Stacked sheets form the iron core of a permanent-magnet rotor and carry its magnetic flux.
- Core: 80 long, from 160 sheets, in two packs 40 long.
- Shaft: 32.04 diameter, with one groove 5 wide and 2 deep at 0°.
- Magnets: ten a row, 18.8 wide, bonded on a radius of 32.5. The front row is turned +1.5° from the groove and the rear row -1.5°. They need locating sideways while the adhesive cures.
- One sheet form must serve both rows.
- Peak torque 28.65 N m; 3,000 rpm.
- The rotor should be as light as the flux allows.
- 3,200,000 a year.

At over three million a year this is a die job: 0.5 mm M400-50A strip with bonding varnish, pierced, blanked and baked into packs.

The pole pattern is turned 1.5° from the shaft tongue. A pack that is turned over then carries its poles at -1.5°, so one die makes both rows.

The bore is 32 mm, a 0.04 mm press fit. The tongue, 4.9 mm wide, sets the angle. If it carried the whole peak torque alone, it would see 1,890 N / (1.3 × 80) = 18 MPa.

Ten nibs, 1 mm wide and 0.8 mm high, stand in the 1.35 mm gaps between magnets and locate them. Ten 11 mm holes take out about 0.58 kg a rotor. They lie under the middle of each pole, where the flux parts to both sides; between poles, where it crosses, the iron is whole.

CAD program (CadQuery, mm):

```python
"""Rotor sheet. The poles lie half the stagger off the tongue, so that sheets which are turned over carry the second row."""

import cadquery as cq

CORE_SEAT_D = 32
SPLINE_W = 5
SHEET_T = 0.5
POLES, STAGGER, ROTOR_D, LIGHTENING_D, LIGHTENING_R = 10, 3, 65, 11, 23
NIB_W, NIB_H, TONGUE_H, TONGUE_PLAY = 1, 0.8, 1.5, 0.1

sheet = (
    cq.Workplane("XY")
    .circle(ROTOR_D / 2)
    .circle(CORE_SEAT_D / 2)
    .extrude(SHEET_T)
    .polarArray(ROTOR_D / 2, STAGGER / 2 + 180 / POLES, 360, POLES)
    .rect(2 * NIB_H, NIB_W)
    .extrude(SHEET_T)
    .polarArray(LIGHTENING_R, STAGGER / 2, 360, POLES)
    .circle(LIGHTENING_D / 2)
    .cutThruAll()
    .pushPoints([(CORE_SEAT_D / 2, 0)])
    .rect(2 * TONGUE_H, SPLINE_W - TONGUE_PLAY)
    .extrude(SHEET_T)
)

result = sheet
```
